This is the body of a robot's left hand, which grips 3 kg. Twenty a year.

Origin: wrist centre; x toward the back of the hand, y toward the little finger, z toward the forearm.

- Wrist: a 4 mm pin along y through the origin, held in a cross 9.6 wide. Two push rods, rated 150 N each and 300 N at peak, act on 3 mm pins at x = -11, y = ±15. The hand tilts 60° either way about y and 30° about x, between two rails 30 mm apart and 16 wide. The controller shares the two tilts out, so that the rails stay in the palm's notches.
- The forearm's cuff, 31 mm in radius, ends 17 mm above the origin.
- Fingers: four gearmotors with output axes along y at x = 4, z = -86, y = -21, 0, 21 and 42. Each is 12 wide and 16 deep, reaches 36 mm up from its axis, and has one M2 screw 14 mm up.
- Thumb: one more such motor, its output parallel to z through (-14, -27, -33). It swings the thumb's root through 100° in the palm's corner, up to z = -1.5. The root has a motor of its own, whose 1.5 mm lead enters the palm there.
- A 3 mm lead comes down from the forearm at x = 12, y = 15.
- A rubber pad, 34 by 28 by 1.5, faces the grip.
- The fingers press with 65 N; every motor must be replaceable.

Five motors, a two-way wrist and all their leads share a body about 100 mm long and 95 wide. Sintered PA12 lets every pocket sit at its own angle in one piece, which is then smoothed and painted.

The four finger pockets open downward at the knuckles. A motor slides in with 0.15 mm of play and is held by its one screw, which a driver reaches from the palm's face. A groove beside each takes the end of a finger's cord. The thumb's motor leans 35° into the palm, where there is room for its length. The driver's hole to its screw, 4.4 mm wide, comes out at y = 0, z = -33, where a full pad would cover the lower half of it. The pad's designer is therefore asked to cut its corner away there, 7 mm along y and 3 along z. This leaves 0.8 mm free beside and below the hole, so that this motor too can be replaced.

The crown is rounded like a ball, so it turns inside the cuff. Fan-shaped cuts free the rails and push rods over the whole of either tilt, and leave ears in the middle for the wrist's pin. With both tilts full at once the rails would run into the palm, so the controller must not allow that. The push rods' pins press into holes 0.08 under size. The room for the thumb's root reaches up to z = 0, and alone would take away the lower half of the front pin's hole from y = -17 outward. When the rod pushes with 150 N, only 4 mm of ear would then hold the pin, at about 125 MPa, and at the peak of 300 N at about 250; PA12 bears some 50. So a boss 7 mm in diameter is left round this pin from y = -20 to -26; it clears the thumb by about 1 mm. The pin is now held on both sides of the rod: of 300 N the ear takes 161 on 4.25 by 3 mm, about 13 MPa, and the boss 139 on 6 by 3, about 8.

The rubber pad lies in a recess with 0.2 mm round it and stands proud, so the load touches rubber first. A slot lets the thumb's key in from the side.

CAD program (CadQuery, mm):

```python
"""Left palm."""

import math
import cadquery as cq

SEAM = 0.5
CLEAR = {2: 2.4, 2.5: 2.9, 3: 3.4, 4: 4.5, 5: 5.5, 6: 6.6, 8: 9}
UP = cq.Location()
BACK = cq.Location((0, 0, 0), (1, 0, 0), -90)
FRONT = cq.Location((0, 0, 0), (1, 0, 0), 90)
RAIL_IN = 15
RAIL = 6
RAIL_HALF = 8
WRIST_END = (-11, 15)
CROSS_HALF = 5
WRIST_BALL = 9
PIN_BOSS = (7, 20, 26)  # round the front push rod's pin, in the thumb's room: its diameter, and how far from the middle it begins and ends
DEVIATION = 30
PALM_ROWS = ((-76, 1, 18, -33, 54, 3), (-54, -2, 25, -37, 56, 2.6), (-30, -2, 26, -39, 55, 2.5), (-12, -1, 24.5, -36, 44, 2.25), (2, 0, 24, -33, 33, 2.1),
             (15, 0, 22, -29, 29, 2), (24, 0, 16, -22, 22, 2))  # its crown is a ball that turns in the cuff
KNUCKLE_X, KNUCKLE_Z, FINGERS = 4, -86, {"index": -21, "middle": 0, "ring": 21, "little": 42}
KNUCKLE_KEY = 5
CORD = 0.8
CORD_KNOT = 20
NYLON_PRESS = 0.08
PAD_SUNK = 0.6
PALM_PAD_AT = (-27.4, 14, -47)  # the pad's corner at y = -3, z = -33 must be cut away, over the driver's hole for the thumb's motor
PADS = {"Long finger pad": (12, 22), "Short finger pad": (10, 8), "Thumb pad": (15, 11), "Palm pad": (34, 28)}
SWING_LEAN = 35
SWING_R = 10
KEY_MOUTH, KEY_MOUTH_FROM = 15, 24  # the way for the thumb's key opens sideways before it runs out of the palm
THUMB_SWING = (-14, -27, -33)
GEARBOX, GEARBOX_SCREW, MOTOR_END, PALM_LEAD = (12, 16, 18), 14, 36, (12, 15)


def belt(*wheels):
    """A sketch whose edge runs anticlockwise round wheels (u, v, r): a negative r is a hollow, 0 a sharp corner."""
    runs = []
    for a, b in zip(wheels, wheels[1:] + wheels[:1]):
        du, dv = b[0] - a[0], b[1] - a[1]
        out = math.atan2(dv, du) - math.acos((a[2] - b[2]) / math.hypot(du, dv))
        runs.append([(u + r * math.cos(out), v + r * math.sin(out)) for u, v, r in (a, b)])
    path = cq.Workplane("XY").moveTo(*runs[0][0])
    for (_, end), (start, _) in zip(runs, runs[1:] + runs[:1]):
        path = path.lineTo(*end)
        if math.dist(end, start) > 1e-6:
            path = path.tangentArcPoint(start, relative=False)
    return cq.Sketch().face(path.close().val())


def panel(width, height, r):
    return cq.Sketch().rect(width, height).vertices().fillet(r)


def along_x(sketch, x0, x1):
    return cq.Workplane("YZ", origin=(x0, 0, 0)).placeSketch(sketch).extrude(x1 - x0).val()


def along_y(sketch, y0, y1):
    return cq.Workplane("XZ", origin=(0, y0, 0)).placeSketch(sketch).extrude(y0 - y1).val()


def along_z(sketch, z0, z1):
    return cq.Workplane("XY", origin=(0, 0, z0)).placeSketch(sketch).extrude(z1 - z0).val()


def rod(place, d, z0, z1):
    return cq.Workplane("XY", origin=(0, 0, z0)).circle(d / 2).extrude(z1 - z0).val().moved(place)


def evenly(rows, count):
    """Rows at even steps, on curves that pass through the given ones and never overshoot them."""
    steps = [math.hypot(b[0] - a[0], max(abs(v - u) for u, v in zip(a[1:5], b[1:5]))) for a, b in zip(rows, rows[1:])]
    rates = [[(v - u) / h for u, v in zip(a, b)] for a, b, h in zip(rows, rows[1:], steps)]
    slopes = [rates[0], *([2 * p * q / (p + q) if p * q > 0 else 0 for p, q in zip(a, b)] for a, b in zip(rates, rates[1:])), rates[-1]]
    out = []
    for i in range(count):
        s, k = i * sum(steps) / (count - 1), 0
        while k < len(steps) - 1 and s > steps[k]:
            s, k = s - steps[k], k + 1
        t, h = s / steps[k], steps[k]
        out.append([(1 + 2 * t) * (1 - t) ** 2 * a + t * (1 - t) ** 2 * h * p + t * t * (3 - 2 * t) * b + t * t * (t - 1) * h * q
                    for a, b, p, q in zip(rows[k], rows[k + 1], slopes[k], slopes[k + 1])])
    return out


def girth(z, x, half, front, rear, full):
    """The closed outline of one row, in a left and a right half."""
    points = []
    for k in range(24):
        c, s = -math.sin(k * math.pi / 12), math.cos(k * math.pi / 12)
        r = (abs(c) ** full + abs(s) ** full) ** (-1 / full)
        points.append(cq.Vector(x + half * r * c, (front + rear) / 2 + (rear - front) / 2 * r * s, z))
    edges = []
    for run, way in ((points[:13], -1), (points[12:] + points[:1], 1)):
        tangents = [cq.Vector(way * abs(run[1].x - x), 0, 0), cq.Vector(-way * abs(run[-2].x - x), 0, 0)]
        edges.append(cq.Edge.makeSpline(run, tangents=tangents, parameters=[float(i) for i in range(13)], scale=False))
    return cq.Wire.assembleEdges(edges)


def skin(rows, count=14):
    """The smooth solid through the rows."""
    return cq.Solid.makeLoft([girth(*row) for row in evenly(rows, count)])


def rod_pins(x, y, z):
    """Where the ends of the two wrist drives are fixed, from the front and from behind."""
    return [cq.Location((x, -y, z)) * FRONT, cq.Location((x, y, z)) * BACK]


def square_key(grow=0, reach=20):
    return cq.Workplane("XY").box(2 * reach, KNUCKLE_KEY + grow, KNUCKLE_KEY + grow).val()


def gearbox_outline(grow=0):
    wide, deep, high = GEARBOX
    r, length = deep / 2 + grow, high + grow
    box = along_x(belt((0, 0, r), (r, length, 0), (-r, length, 0)), -wide / 2 - grow, wide / 2 + grow)
    return box.fuse(rod(UP, wide + 2 * grow, high, MOTOR_END + grow))


def palm_pad_place():
    return cq.Plane(PALM_PAD_AT, (0, 1, 0), (-1, 0, 0)).location


def knuckle_place(y):
    return cq.Location((KNUCKLE_X, y, KNUCKLE_Z)) * cq.Location((0, 0, 0), (0, 0, 1), 90)


def swing_place():
    lean = math.radians(SWING_LEAN)
    return cq.Plane(THUMB_SWING, (0, 0, -1), (math.sin(lean), math.cos(lean), 0)).location


def motor_seats(*places, cord=()):
    """Pockets for gearmotors, open toward their outputs, and the counterbored holes for their screws; those in cord get a groove and a nest for a cord's knot."""
    screw_place = cq.Location((0, GEARBOX[1] / 2, GEARBOX_SCREW)) * BACK
    screw = (
        cq.Workplane("XZ")
        .polyline([(0, -1), (CLEAR[2] / 2, -1), (CLEAR[2] / 2, 2), (2.2, 2), (2.2, 40), (0, 40)])
        .close()
        .revolve(360, (0, 0, 0), (0, 1, 0))
        .val()
    )
    pocket = gearbox_outline(0.15).cut(rod(screw_place, 5, 0, 1)).fuse(screw.moved(screw_place))
    grooves = [place * cq.Location((0, -(GEARBOX[1] + CORD) / 2, 0)) for place in cord]
    return [*(pocket.moved(place) for place in places),
            *(rod(groove, 1.6, 0, CORD_KNOT).fuse(rod(groove * cq.Location((0, 0.8, 0)), 4, CORD_KNOT - 1, CORD_KNOT + 3)) for groove in grooves)]


def wrist_room():
    """What the rails, the cross and the push rods sweep in the palm's crown"""
    (x, y), tilt, reach = WRIST_END, math.tan(math.radians(DEVIATION)), RAIL_IN + RAIL + 2
    near, far, half = y - WRIST_BALL / 2 - 0.25, y + WRIST_BALL / 2 + 0.25, RAIL_HALF + 2.5
    top = half + 42 * tilt
    rails = along_y(belt((0, 0, reach), (60, 9, 0), (60, 40, 0), (-60, 40, 0), (-60, 9, 0)), -half, half)
    fan = cq.Sketch().polygon([(half, -3.5), (top, 40), (-top, 40), (-half, -3.5), (half, -3.5)])
    ears, fans, rods, leans = [], [], [], []
    for way in (-1, 1):
        ears.append(along_y(belt((0, 0, 6), (x, 0, 3.5), (0, -8, 6)), *sorted((way * CROSS_HALF, way * half))))
        fans.append(along_x(fan, *sorted((way * (RAIL_IN - 1), way * 40))))
        rods.append(along_y(belt((x, 0, 6.5), (x + 60, 26, 0), (x + 60, 40, 0), (x - 60, 40, 0), (x - 60, 22, 0)), *sorted((way * near, way * far))))
        triangles = [
            cq.Wire.makePolygon(
                [cq.Vector(x - wide, way * y, z), cq.Vector(x + wide, way * y, z), cq.Vector(x, way * (far + z * tilt), z)],
                close=True,
            )
            for wide, z in ((9, 1), (58, 30))
        ]
        leans.append(cq.Solid.makeLoft(triangles, True))
    return rails.cut(*ears).fuse(*fans, *rods, *leans)


def swing_room():
    """What the thumb's root sweeps at the palm's corner, without the boss round the front push rod's pin."""
    x, y, z = THUMB_SWING
    d, near, far = PIN_BOSS
    room = along_z(belt((x, y, SWING_R + SEAM), (x - 40, y + 26, 0), (x - 40, y - 40, 0), (x + 24, y - 40, 0), (x + 8, y - 12, 8)), z - SWING_R, 0)
    return room.cut(rod(rod_pins(WRIST_END[0], 0, 0)[0], d, near, far))


def thumb_lead():
    """Its way from the swing axis to the swing motor."""
    x, y, z = THUMB_SWING
    return cq.Vector(x, y, z + 17), cq.Vector(*(swing_place() * cq.Location((-GEARBOX[0] / 2, 0, 24))).toTuple()[0])


def channel(start, end, d):
    return cq.Solid.makeCylinder(d / 2, (end - start).Length, start, end - start)


def make_palm():
    x, knuckles, (wide, long) = WRIST_END[0], [knuckle_place(at) for at in FINGERS.values()], PADS["Palm pad"]
    pins = [
        rod(BACK, 4.2, -50, 70),
        *(rod(place, 3 - NYLON_PRESS, 0, 50) for place in rod_pins(x, CROSS_HALF, 0)),
        square_key(0.6, 60).moved(swing_place() * cq.Location((60, 0, 0))),
    ]
    mouth = square_key(0.6, KEY_MOUTH).moved(swing_place() * cq.Location((KEY_MOUTH_FROM + KEY_MOUTH, 0, -KNUCKLE_KEY)))
    leads = [
        cq.Workplane("XY", origin=(-2, -26, KNUCKLE_Z + 32)).box(16, 73, 12, centered=False).val(),
        rod(cq.Location((*PALM_LEAD, 0)), 7, KNUCKLE_Z + 36, 30),
        rod(swing_place(), 6, MOTOR_END, MOTOR_END + 16),
        channel(*thumb_lead(), 4),
    ]
    pad_rim = along_z(panel(wide + 3, long + 3, 3.5), -6, PAD_SUNK).moved(palm_pad_place())
    pad_seat = along_z(panel(wide + 0.4, long + 0.4, 2.2), 0, 4).moved(palm_pad_place())
    rooms = [wrist_room(), swing_room(), pad_seat]
    holes = [*motor_seats(*knuckles, swing_place(), cord=knuckles), *pins, mouth, *leads]
    return (
        cq.Workplane(obj=skin(PALM_ROWS))
        .union(pad_rim)
        .cut(cq.Workplane("XY").newObject(rooms))
        .cut(cq.Workplane("XY").newObject(holes))
    )


result = make_palm()
```
